Between a basin's ledge and a square mixer tap sits a plate that centres the tap and keeps splashes out of the tap hole. It's seen from all sides and should match the chromed tap. 2,000 a year.

Datum: tap-hole axis on the ledge. The hole is 35 mm across in a flat ledge. The tap's foot is 38 × 40 mm, with its front and back bowed out by 2.5 mm within the 40. Its corners are rounded by 2 mm, and it's hollow, 31 mm across. Through the plate pass an M8 stud, 9.5 mm forward of the axis, and two hoses with 12 mm ferrules, 6.5 mm to either side and 3.8 mm back. The hoses are 11 mm thick and end in union nuts 19 mm across flats. Seals available: O-rings 38 × 2 and 33 × 1.5.

A pull on the spout calls for 1.7 kN of clamping through the plate. Cleaning agents and standing water are normal.

This is a small visible piece with details on both faces, needed 2,000 times a year, so I die-cast it in zinc and chrome it.

The plate is 48 mm square and 5 thick, with 5 mm corners and a 1.5 mm eased upper edge. A 1 mm recess follows the tap's foot with 0.3 mm of play and stops it turning. Below, a 34 mm spigot, 2 long, centres the plate in the 35 mm hole.

The farthest point of a ferrule is 13.5 mm from the axis, so a 30 mm bore has room for both hoses and the stud. It doesn't pass the second hose's nut beside the first hose, which takes 31 mm. So the hoses' upper ends must go up through the plate and be screwed into the tap from below, before the tap is set on the basin.

Each face has a ring groove. The lower is 1.6 deep for the 2 mm ring, the upper 1.2 deep for the 1.5 mm ring, so both rings are squeezed by about a fifth. They lie on different diameters, 40 and 34.5, so the grooves don't thin the plate at the same place. Walls are drafted for the die, all but that of the 1 mm recess, which is drawn straight. It must get the grooves' 3° before the die is cut, which widens the recess at its mouth by 0.05 mm a side.

CAD program (CadQuery, mm):

```python
"""Base plate."""

import cadquery as cq
from math import radians, tan

TAP_HOLE = 35
COLUMN_W = 38
COLUMN_D = 40
CROWN = 2.5
EDGE_R = 2
BASE_W, BASE_T, BASE_R, BASE_EASE, BASE_SINK = 48, 5, 5, 1.5, 1
BASE_BORE, BASE_PLAY, SPIGOT_D, SPIGOT_L = 30, 0.3, TAP_HOLE - 1, 2
RING_D, RING_GROOVE, FOOT_RING_D, FOOT_GROOVE = 40, (2.9, 1.6), 34.5, (2.1, 1.2)  # O-rings on the ledge and under the body's foot
OUTER_DRAFT = 1
INNER_DRAFT = 1.5


def turned(*profile):
    return cq.Workplane("XZ").polyline(profile).close().revolve(360, (0, 0, 0), (0, 1, 0))


def crowned(height, grow=0.0):
    """The column's plan, raised to height: flat flanks, a crowned back and a crowned front."""
    x, y = COLUMN_W / 2 + grow, COLUMN_D / 2 + grow
    return (
        cq.Workplane("XY")
        .moveTo(-x, CROWN - y)
        .threePointArc((0, -y), (x, CROWN - y))
        .lineTo(x, y - CROWN)
        .threePointArc((0, y), (-x, y - CROWN))
        .close()
        .extrude(height)
        .edges("|Z")
        .fillet(EDGE_R + grow)
    )


slope = tan(radians(2 * INNER_DRAFT))
lean = SPIGOT_L * slope

result = (
    cq.Workplane("XY")
    .placeSketch(cq.Sketch().rect(BASE_W, BASE_W).vertices().fillet(BASE_R))
    .extrude(BASE_T, taper=2 * OUTER_DRAFT)
    .faces(">Z")
    .edges()
    .fillet(BASE_EASE)
    .cut(crowned(BASE_SINK, grow=BASE_PLAY).translate((0, 0, BASE_T - BASE_SINK)))
    .cut(turned((0, 0), (BASE_BORE / 2, 0), (BASE_BORE / 2 + BASE_T * slope, BASE_T), (0, BASE_T)))
    .union(turned((BASE_BORE / 2, 0), (SPIGOT_D / 2, 0), (SPIGOT_D / 2 - lean, -SPIGOT_L), (BASE_BORE / 2 + lean, -SPIGOT_L)))  # centres it in the tap hole
)

for d, z, (width, depth), way in ((RING_D, 0, RING_GROOVE, 1), (FOOT_RING_D, BASE_T - BASE_SINK, FOOT_GROOVE, -1)):
    r, mouth, floor = d / 2, width / 2, width / 2 - depth * slope
    end = z + way * depth
    result = result.cut(turned((r - mouth, z), (r + mouth, z), (r + floor, end), (r - floor, end)))
```
